When power fails, somebody in wet gloves has to aim the water monitor by turning its worm. This part is what they hold. The worm's free end is a 12 mm shaft, 20 mm long from its shoulder, with a flat 5 mm from the axis; the flat is 8 mm long and centred 6 mm from the shoulder. Behind the shoulder, 4 mm back, stands the end of a 50 mm tube. A switch box stands beside the shaft, its side 57 mm from the axis, and reaches 45 mm out from the shoulder. Knuckles must not scrape on either.

Turning takes about 2 N m, plus the drag of an idle motor, at 67 turns for one turn of the monitor. Under power the part spins at 200 rpm, so nothing on it may catch a sleeve. It will be knocked in transport, and it lives outdoors. We need 400 a year.

A round rim on a closed web gives gloves a grip and has no crank handle to catch a sleeve at 200 rpm. Three spokes would leave windows, 10 mm from hub to rim, that can still catch a cuff or a finger, and a spoke would come by ten times a second. So a dished web 6 mm thick closes the wheel all round. The shape is curved all over, so it is investment cast in 304; only the bore and the screw hole are machined. The inner corners at hub and rim have radii of 1 mm, which the casting needs.

The wheel is 64 mm across, with a rim 11 mm thick. At the rim's middle, 26.5 mm from the axis, 2 N m takes 75 N. The idle motor, 60 W behind a 9:1 gearhead, may add about 0.5 N m, which makes it 94 N; one hand can give that.

The rim passes the switch box at 25 mm, which is what a gloved finger needs. A wheel 70 mm across would take only 85 N, but would pass the box at only 22 mm.

The web is dished outward, so the rim starts 25.5 mm from the shoulder. That leaves nearly 30 mm between rim and tube for the fingers. The web is about 9 mm deep along the axis, which makes it 6 mm thick across its slope, to stand knocks.

The hub is 22 mm across and 20 mm long, the full length of the shaft, and reamed 12 mm. An M5 set screw, 6 mm from the shoulder, presses on the middle of the flat. It sits below the web, where a key reaches it.

The model, in build123d:

```python
"""Handwheel."""

from build123d import *

EDGE = 0.5  # the bore's lead-in
WORM_END_D = 12
HANDWHEEL_D, RIM_D, RIM_Z, HUB_D, HUB_L, HUB_SCREW_Z = 64, 11, 31, 22, 20, 6  # a gloved finger passes between rim and switch box
CAST_R = 1  # the casting's inner corners
UP = (Align.CENTER, Align.CENTER, Align.MIN)


def handwheel_body():
    """Hub, closed web and rim, revolved from one section."""
    rim = (HANDWHEEL_D - RIM_D) / 2
    with BuildPart() as wheel:
        with BuildSketch(Plane.XZ) as section:
            Rectangle(HUB_D / 2, HUB_L, align=Align.MIN)
            Polygon((HUB_D / 2 - 1, HUB_L / 2), (rim, RIM_Z - 2), (rim - 4, RIM_Z + 3), (HUB_D / 2 - 1, HUB_L - 1), align=None)
            with Locations((rim, RIM_Z)):
                Circle(RIM_D / 2)
            # the web's four corners, at hub and rim
            fillet([v for v in section.vertices() if HUB_D / 2 - 1 < v.X < rim and v.Y > HUB_L / 2], CAST_R)
        revolve(axis=Axis.Z)
    return wheel.part


with BuildPart() as wheel:
    add(handwheel_body())
    Cylinder(WORM_END_D / 2, HUB_L, align=UP, mode=Mode.SUBTRACT)
    Cone(WORM_END_D / 2 + EDGE, WORM_END_D / 2, EDGE, align=UP, mode=Mode.SUBTRACT)
    with BuildSketch(Plane.YZ):
        with Locations((0, HUB_SCREW_Z)):
            Circle(2.5)
    extrude(amount=HUB_D / 2, mode=Mode.SUBTRACT)

result = wheel.part
```
